We need a frame to hold two propeller motors above the deck of a small hovercraft. Take the middle of its back face at deck level as datum: x right, y back, z up, in mm.

The motors are 6.0 diameter and 15 long, with axes along y at x ±23, z 17.4. Their front faces are at y -7.6, with propellers ahead and wires behind. They go in from behind.

The deck has a slot 20.7 x 4.3, centred at y -2 and 5.0 deep. Its 1.0 floor has 1.6 holes at x 0 and ±4.2.

A camera holder shares the slot. Its tenon, 4.4 wide and 4 deep, reaches 3.8 below deck level on the centreline and is screwed from below. It comes in from behind, then drops; on the way the 10 mm lens reaches z 20.0.

In a crash each motor pushes with 3.5 N, forward or sideways. Indoor use, warm motors, 250 a year.

Two leaning legs and a shallow arch join the motors to a foot in the deck slot. The arch's underside is at z 21.2, so the lens passes beneath with 1.2 mm to spare.

I print it in PETG on its back, which puts the layers along the legs and round the sleeves. The bars are 1.2 mm thick and 4 mm deep. A forward crash gives 3.5 x 22.9 / 3.2 = 25 MPa in a leg before rounding. Sideways is weaker: an estimated 56 MPa, so the legs can take a set. I accept that for a cheap print held by screws.

Each motor springs open a split sleeve, 5.8 mm in bore and 8 mm long. A 5.3 mm lip in front takes the propeller's pull.

The foot is 20.4 mm wide, with pilots for 1.4 x 5 screws at x ±4.2. A notch 4.6 mm wide, open at the top, takes the tenon, and a clear hole beneath passes its screw.

The part in build123d (millimetres):

```python
"""Thrust frame. Drawn upright about the middle of its back face at deck level."""

import math
from build123d import *

DECK_Z = 21.0
PILOT_D = 1.2
SLOT_FLOOR = 1.0
LEAD_IN = 0.3
SLEEVE_D, SLEEVE_L, SLEEVE_GAP, SLEEVE_EDGE = 8.4, 8.0, 56, 0.4
SLEEVE_BORE = 5.8  # sprung open 0.2 by the can: 7 N of grip at 10 MPa
LIP_D, LIP_T = 5.3, 0.4  # the shoulder that takes the propeller's pull
FRAME_DEPTH = 4.0
BAR_T = 1.2
BAR_ROUND = 0.3
THRUST_X, THRUST_Z, GAP_ANGLE = 23.0, 38.4, 32
ARCH_Z, ARCH_R = 43.4, 74.0
LEG_X = 8.1
SLEEVE_BLEND, INNER_BLEND, OUTER_BLEND = 1.5, 4.0, 0.5  # where the bars meet the sleeves, and either side of a leg's root
FOOT_W, FOOT_PROUD, HEEL_H, HEEL_T = 20.4, 0.2, 0.8, 0.6
FOOT_DEPTH = 5.0  # let into the deck
FOOT_SCREW_X, FOOT_SCREW_L, FOOT_SCREW_HOLE, TIP_ROOM = 4.2, 5.0, 1.6, 0.5  # from below: one in each half of the foot, one in the cradle
FOOT_SCREW_Z = DECK_Z - FOOT_DEPTH - SLOT_FLOOR
TENON_W, TENON_DEPTH, TENON_PLAY = 4.4, 3.8, 0.1
SIDES = (-1, 1)
UP = (Align.CENTER, Align.CENTER, Align.MIN)
DOWN = (Align.CENTER, Align.CENTER, Align.MAX)


def turned(points):
    """A solid of revolution about z through (radius, z) corners."""
    with BuildPart() as part:
        with BuildSketch(Plane.XZ):
            Polygon(*points, align=None)
        revolve(axis=Axis.Z)
    return part.part


def sleeve():
    """A split sleeve from its lip at z = 0 down; the split looks along +x."""
    bore, outer = SLEEVE_BORE / 2, SLEEVE_D / 2
    with BuildPart() as part:
        with BuildSketch(Plane.XZ.rotated((0, 0, SLEEVE_GAP / 2))):
            Polygon((LIP_D / 2, 0), (LIP_D / 2, -LIP_T), (bore, -LIP_T), (bore, LEAD_IN - SLEEVE_L), (bore + LEAD_IN, -SLEEVE_L),
                    (outer, -SLEEVE_L), (outer, -SLEEVE_EDGE), (outer - SLEEVE_EDGE, 0), align=None)
        revolve(axis=Axis.Z, revolution_arc=360 - SLEEVE_GAP)
    return part.part


def foot_pilot(depth):
    """The blind hole for a foot screw, in a face that lies so far below the deck."""
    end, r = FOOT_SCREW_Z + FOOT_SCREW_L + TIP_ROOM - DECK_Z, PILOT_D / 2
    return turned([(0, -depth), (r + LEAD_IN, -depth), (r, LEAD_IN - depth), (r, end), (0, end)])


back = Plane.XZ
motor_z, arch_z = THRUST_Z - DECK_Z, ARCH_Z - DECK_Z
leg_angle = math.degrees(math.atan2(motor_z, THRUST_X - LEG_X))
motors = [(side * THRUST_X, motor_z) for side in SIDES]
eye = (SLEEVE_D + SLEEVE_BORE) / 4
with BuildPart() as frame:
    with BuildSketch(back) as outline:
        # Arch
        with Locations((0, arch_z - ARCH_R)):
            Circle(ARCH_R)
            Circle(ARCH_R - BAR_T, mode=Mode.SUBTRACT)
        Rectangle(2 * THRUST_X, 2 * arch_z, align=(Align.CENTER, Align.MIN), mode=Mode.INTERSECT)
        # Legs, foot and the sleeves' seats
        for side in SIDES:
            with Locations(Pos(side * LEG_X, 0) * Rot(0, 0, 90 + side * (leg_angle - 90))):
                Rectangle(math.hypot(motor_z, THRUST_X - LEG_X) + BAR_T, BAR_T, align=(Align.MIN, Align.CENTER))
                Rectangle(BAR_T, BAR_T)
        with Locations((0, FOOT_PROUD)):
            Rectangle(FOOT_W, FOOT_DEPTH + FOOT_PROUD, align=(Align.CENTER, Align.MAX))
        with Locations(*motors):
            Circle(SLEEVE_D / 2 - 0.05)
        # Blends at both ends of each bar
        fillet([v for v in outline.vertices() if v.Y > motor_z / 2 and LEG_X < abs(v.X) < THRUST_X], SLEEVE_BLEND)
        fillet([v for v in outline.vertices() if abs(v.Y - FOOT_PROUD) < 0.01 and LEG_X < abs(v.X) < FOOT_W / 2 - 0.1], OUTER_BLEND)
        fillet([v for v in outline.vertices() if abs(v.Y - FOOT_PROUD) < 0.01 and abs(v.X) < LEG_X], INNER_BLEND)
    extrude(amount=FRAME_DEPTH)
    # Rounded front edges, and a lead-in on the foot
    fillet(frame.faces().sort_by(Axis.Y)[0].edges(), BAR_ROUND)
    with BuildSketch(Plane.YZ):
        with Locations((0, -FOOT_DEPTH)):
            RegularPolygon(LEAD_IN, 4)
    extrude(amount=FOOT_W, both=True, mode=Mode.SUBTRACT)
    # Heel along the back of the foot
    with BuildSketch(back):
        Rectangle(2 * LEG_X, HEEL_H, align=(Align.CENTER, Align.MIN))
    extrude(amount=HEEL_T)
    # Notch for the cradle's tenon, and the holes for the three screws
    with Locations((0, 0, -TENON_DEPTH)):
        Box(TENON_W + 2 * TENON_PLAY, 2 * FRAME_DEPTH, TENON_DEPTH + HEEL_H, align=UP, mode=Mode.SUBTRACT)
    with Locations((0, -FRAME_DEPTH / 2, 0)):
        Cylinder(FOOT_SCREW_HOLE / 2, FOOT_DEPTH, align=DOWN, mode=Mode.SUBTRACT)
    with Locations(*[(side * FOOT_SCREW_X, -FRAME_DEPTH / 2) for side in SIDES]):
        add(foot_pilot(FOOT_DEPTH), mode=Mode.SUBTRACT)
    # Motor sleeves, split upward and outward
    for side in SIDES:
        with Locations(Pos(side * THRUST_X, -SLEEVE_L, motor_z) * Rot(90, 0, 0) * Rot(0, 0, 90 + side * (GAP_ANGLE - 90))):
            Cylinder(eye, SLEEVE_L, align=DOWN, mode=Mode.SUBTRACT)
            Box(SLEEVE_D, SLEEVE_D, SLEEVE_L, align=(Align.MIN, Align.CENTER, Align.MAX), mode=Mode.SUBTRACT)
            add(sleeve())

result = frame.part
```
